A servo motor's rotor needs a place at each end where metal can be drilled away to balance it. The ring sits on a 42.06 mm steel shaft seat against the end of the magnet rotor, whose magnets lie between 36 and 40 mm radius; the front one also meets a 48 mm shaft collar, 4 mm from the magnets. It runs at 3,000 rpm and up to 120 °C, must never work loose, and has to pass through an 82 mm stator bore at assembly. With two in each motor, 12,000 are made a year.

Aluminium 6061 carries no flux, so a ring right beside the magnets doesn't short them, and it drills easily. It is turned from tube and parted off at 4 mm, which fills the space up to the collar.

The bore is 41.97 mm, 0.09 mm under the shaft. Heated by 100 K, aluminium outgrows steel by 11 × 10⁻⁶ × 100 × 42 = 0.046 mm, so half of the grip remains. Cold, the fit puts about 113 MPa of hoop stress in the ring, well below the alloy's yield.

At 78 mm outside, the ring overlaps most of the magnets' ends and stops them from creeping out. It passes the stator's bore with 2 mm to spare all round. Metal this far out also corrects the most imbalance for each hole.

The part in CadQuery (millimetres):

```python
"""Balance ring."""

import cadquery as cq

LEAD = 0.5  # lead-in chamfers
SEAT_D = 42
BALANCE_D, BALANCE_T, BALANCE_BORE = 78, 4, SEAT_D - 0.03  # tighter, as aluminium grows more than the shaft

result = (
    cq.Workplane("XY")
    .circle(BALANCE_D / 2)
    .circle(BALANCE_BORE / 2)
    .extrude(-BALANCE_T)
    .faces("|Z")
    .edges()
    .chamfer(LEAD)
)
```
